- A centrifuge's motor reaches up into the bowl through a hole in its floor. This cover closes the hole against spills, water and 70% ethanol.
- Heights in mm from the floor's underside. The floor is 0.8 steel with a 96 hole.
- Under the cover: motor, 57 across, up to +27; sensor board with screws, within 39.5 of the axis, up to +34. They sway up to 4 sideways.
- Through its top runs the spindle, 20 across. A slinger on it, 34 across, has its underside at +42. Both are in place when the cover goes on from above.
- Over the cover turns the rotor: hub at +45, slanting tubes 56 from the axis at +38 and farther out below.
- If the motor sways too far, the spindle must touch the cover before 4.6, where the rotor would hit the bowl.
- 2,000 a year.

The cover has to pass over a slinger wider than its own opening and then snap into a steel edge, so it must be rubber. EPDM stands water, ethanol and the motor's warmth. It is compression moulded in one piece, and its groove strips off the tool.

The neck's bore is 28 mm. It stretches by 34/28, or 21%, to pass the slinger, and then leaves the spindle 4 mm, so a swaying spindle meets soft rubber before the rotor reaches the bowl. The neck is 31 mm across outside and ends 1.5 mm under the slinger, which roofs it. It stands 2.5 mm above the cover's top, so liquid lying there doesn't run in.

Walls and top are 2 mm thick. The top's underside is at +36, 2 mm over the sensor's screws. At the foot a groove 0.5 mm high pinches the 0.8 mm floor, between a 98 mm lip below and a 104 mm flange above.

The model, in FreeCAD:

```python
"""Boot. Its neck keeps spills out, and is the first thing that a swaying spindle meets.
The underside of the bowl's floor is at z = 85."""

import math

import FreeCAD as App
import Part
from FreeCAD import Vector

BOWL_Z = 85
BOWL_HOLE_R = 48


def profile(points):
    """The outline through (x, z) or (x, z, corner radius)."""
    corners = [Vector(p[0], 0, p[1]) for p in points]
    starts, ends, arcs = [], [], []
    for i, p in enumerate(points):
        corner = corners[i]
        if len(p) == 2:
            starts.append(corner)
            ends.append(corner)
            arcs.append(None)
            continue
        radius = p[2]
        before = (corners[i - 1] - corner).normalize()
        after = (corners[(i + 1) % len(corners)] - corner).normalize()
        half = before.getAngle(after) / 2
        start = corner + before * (radius / math.tan(half))
        end = corner + after * (radius / math.tan(half))
        middle = corner + (before + after).normalize() * (radius / math.sin(half) - radius)
        starts.append(start)
        ends.append(end)
        arcs.append(Part.Arc(start, middle, end).toShape())
    edges = []
    for i, arc in enumerate(arcs):
        edges.append(Part.LineSegment(ends[i - 1], starts[i]).toShape())
        if arc:
            edges.append(arc)
    return Part.Face(Part.Wire(edges))


def turned(points):
    """The profile (r, z) revolved about z."""
    return profile(points).revolve(Vector(0, 0, 0), Vector(0, 0, 1), 360)


BOOT_TOP_Z, BOOT_NECK_Z, BOOT_HOLE_R, BOOT_GROOVE = 123, 125.5, 14, 0.5  # the groove pinches the bowl's floor

r, floor = BOWL_HOLE_R, BOWL_Z + BOOT_GROOVE

result = turned([(r - 2, BOWL_Z - 2), (r + 0.3, BOWL_Z - 2), (r + 1, BOWL_Z), (r + 0.1, BOWL_Z), (r + 0.1, floor), (r + 4, floor),
                 (r + 4, floor + 1.5), (r, floor + 2.5), (r - 0.6, BOOT_TOP_Z, 4), (BOOT_HOLE_R + 2, BOOT_TOP_Z, 1), (BOOT_HOLE_R + 1.5, BOOT_NECK_Z),
                 (BOOT_HOLE_R, BOOT_NECK_Z), (BOOT_HOLE_R - 0.1, BOOT_TOP_Z - 2), (r - 2.6, BOOT_TOP_Z - 2, 2)])
Part.show(result)
```
